A 6 mm shaft takes the roll drive of a robot's wrist through the hollow bend drive, turning at up to 3,750 rpm, and this part holds its two ball bearings, 6 × 13 × 5 mm. Taking the floor of a recess in the wrist housing as datum (38 mm across, 2.5 mm deep, two M3 threads on a 30.5 mm circle), a mitre gear with a 14 mm hub, and the shim behind it, end 2.5 mm up against the first bearing, the belt pulley's hub starts 50.5 mm up against the second, and between them the part passes through a turning bore of 19 mm. Nothing wider than that bore may stand above the recess, the gear's grease must not reach the belt, and 300 are made a year.

The tunnel allows a tube of 18 mm, which clears the turning bore by 0.5 mm all round. C45 steel keeps it stiff with walls of 2.5 mm over the bearings, and it is turned from bar.

A seat of 13.02 mm lies at each end, where the two hubs need their bearings. That puts the bearings 43 mm apart, so the overhung belt pull tilts the shaft little. Behind the inner bearing is a 10 mm seat for a small lip seal, with a cone leading into it; it shuts the grease in on the gear's side.

The flange is 37.98 mm across, to centre in the recess, and 2.4 mm thick, so it stays 0.1 mm below the face. The two screw holes are countersunk for the same reason. The flange is bored to 15.2 mm, so that the gear's 14 mm hub can turn inside it.

The part in build123d (millimetres):

```python
"""Shaft sleeve. z points to the belt pulley, and the recess's floor is at z = 0.5."""

import math
from collections import namedtuple
from build123d import *

LEAD_IN = 0.5
DRILL_POINT = 0.182
PITCH = {3: 0.5, 4: 0.7, 5: 0.8, 6: 1, 8: 1.25, 10: 1.5, 12: 1.75, 32: 1.5}
CLEAR = {3: 3.4, 4: 4.5, 5: 5.5, 6: 6.6, 8: 9, 10: 11}
SLIP = 0.02
COUNTERSINK = 2.24


def point(axis, level, spot):
    a, b = spot
    return Vector({"X": (level, a, b), "Y": (a, level, b), "Z": (a, b, level)}[axis])


def outward(way):
    return point(way[1], 1 if way[0] == "+" else -1, (0, 0))


def on(way, level, spot=(0, 0)):
    """The place at a spot of the face that looks along way, with z out of that face."""
    return Plane(point(way[1], level, spot), (0, 1, 0) if way[1] == "X" else (1, 0, 0), outward(way)).location


def polar(radius, angle, about=(0, 0)):
    return about[0] + radius * math.cos(math.radians(angle)), about[1] + radius * math.sin(math.radians(angle))


def ring(pcd, count, start=0, about=(0, 0)):
    return [polar(pcd / 2, start + 360 * k / count, about) for k in range(count)]


def outline(discs, axis="Z", level=0, inset=0):
    discs = [(a, b, r - inset) for a, b, r in discs]
    if len(discs) == 1:
        return Wire.make_circle(discs[0][2], Plane(on("+" + axis, level, discs[0][:2])))
    normals = [math.degrees(math.atan2(q[1] - p[1], q[0] - p[0]) - math.acos((p[2] - q[2]) / math.dist(p[:2], q[:2]))) for p, q in zip(discs, discs[1:] + discs[:1])]
    edges = []
    for k, (disc, ahead) in enumerate(zip(discs, discs[1:] + discs[:1])):
        sweep = (normals[k] - normals[k - 1]) % 360 - 360 * (disc[2] < 0)
        arc = [point(axis, level, polar(disc[2], normals[k - 1] + sweep * t, disc)) for t in (0, 0.5, 1)]
        edges += [Edge.make_three_point_arc(*arc), Edge.make_line(arc[2], point(axis, level, polar(ahead[2], normals[k], ahead)))]
    return Wire(edges)


def prism(axis, discs, start, end, inset=0):
    return Solid.extrude(Face(outline(discs, axis, start, inset)), point(axis, end - start, (0, 0)))


def spun(axis, profile, spot=(0, 0)):
    """A round body from its half section (radius, level)."""
    corners = [point(axis, level, (spot[0] + r, spot[1])) for r, level in profile]
    return Solid.revolve(Face(Wire.make_polygon(corners)), 360, Axis(point(axis, 0, spot), point(axis, 1, (0, 0))))


def rod(axis, d, start, end, spot=(0, 0)):
    return Solid.make_cylinder(d / 2, abs(end - start), Plane(on("+" + axis, min(start, end), spot)))


Cut = namedtuple("Cut", "kind way level shape size depth cored fine spare", defaults=(0, 0, 0))


def countersunk(way, level, spots, m, depth):
    return Cut("countersink", way, level, spots, m, depth)


def pitch_of(cut):
    return cut.fine or PITCH[cut.size]


def pilot_hole(cut):
    """Diameter and full depth of the drill that goes first."""
    if cut.kind == "tap":
        return round((cut.size - pitch_of(cut)) / 0.05) * 0.05, cut.depth + 2 * pitch_of(cut)
    return (round(cut.size) - 0.2, cut.depth + cut.spare) if cut.kind == "ream" else (CLEAR[cut.size] if cut.kind == "countersink" else cut.size, cut.depth)


def cutters(cut):
    if cut.kind in ("face", "pocket", "outline"):
        ends = cut.level, cut.level - (cut.depth if cut.way[0] == "+" else -cut.depth)
        inside = prism(cut.way[1], cut.shape, *ends)
        return [rod(cut.way[1], cut.size + 1, *ends) - inside if cut.kind == "outline" else inside]
    r, (core, deep) = cut.size / 2, pilot_hole(cut)
    wall = [(r + LEAD_IN, 0), (r, -LEAD_IN), (r, -cut.depth)] if cut.kind == "seat" else [(r, 0), (r, -cut.depth)]
    if cut.kind in ("tap", "ream"):
        wall += [(core / 2, -level) for level in sorted({cut.depth, deep})]
    if cut.kind == "countersink":
        wall = [(COUNTERSINK * r, 0), (core / 2, core / 2 - COUNTERSINK * r), (core / 2, -deep)]
    tip = DRILL_POINT * core if cut.kind in ("tap", "ream", "drill") and core <= 25 else 0
    tool = spun("Z", [(0, 0), *wall, (0, -deep - tip)])
    return [tool.moved(on(cut.way, cut.level, spot)) for spot in cut.shape]


def machine(cuts):
    """Takes the features out of the part that is being built."""
    for kinds in (("face", "pocket", "outline"), ("bore", "counterbore", "back face"), ("seat",), ("drill", "ream", "tap", "countersink")):
        if tools := [tool for cut in cuts.values() if cut.kind in kinds for tool in cutters(cut)]:
            add(tools, mode=Mode.SUBTRACT)


SLEEVE_FLANGE_D = 38
SLEEVE_SEAT = 2.5
SLEEVE_SCREWS = ring(30.5, 2, 90)


def broken(profile, *corners, size=LEAD_IN):
    """The half section with the corners at these positions chamfered."""
    out = []
    for k, here in enumerate(profile):
        beside = [Vector(profile[(k + step) % len(profile)][:2]) - Vector(here[:2]) for step in (-1, 1)]
        out += [tuple(Vector(here) + way.normalized() * size)[:2] for way in beside] if k in corners else [here]
    return out


SLEEVE_LONG = 51
SEAT_686 = (13 + SLIP) / 2
SLEEVE_FLANGE = (3 - SLEEVE_SEAT, 2.9)
DRIVE_SEAL, DRIVE_SEAL_AT = (6, 10, 2), 11.5  # shaft, outside and width of the lip seal behind the inner bearing, and the shoulder that backs it
SLEEVE = broken([(7.6, SLEEVE_FLANGE[0]), *[(SLEEVE_FLANGE_D / 2 - 0.01, z) for z in SLEEVE_FLANGE], (9, SLEEVE_FLANGE[1]), (9, SLEEVE_LONG), (SEAT_686, SLEEVE_LONG), (SEAT_686, SLEEVE_LONG - 5),
                 (5.5, SLEEVE_LONG - 5), (5.5, SLEEVE_LONG - 6), (4, SLEEVE_LONG - 6), (4, DRIVE_SEAL_AT), (DRIVE_SEAL[1] / 2, DRIVE_SEAL_AT), (DRIVE_SEAL[1] / 2, 9),
                 (5.5, 8), (SEAT_686, 8), (SEAT_686, 3), (7.6, 3)], 1, 4, 5, 15, size=0.3)
SLEEVE_CUTS = {"screw holes": countersunk("+Z", SLEEVE_FLANGE[1], SLEEVE_SCREWS, 3, SLEEVE_SEAT + 1)}
profile = SLEEVE
cuts = SLEEVE_CUTS

with BuildPart() as piece:
    with BuildSketch(Plane.XZ):
        with BuildLine():
            for start, (r, z, *arc) in zip(profile[-1:] + profile, profile):
                if arc:
                    RadiusArc(start[:2], (r, z), -arc[0])
                else:
                    Line(start[:2], (r, z))
        make_face()
    revolve(axis=Axis.Z)
    machine(cuts or {})

result = piece.part
```
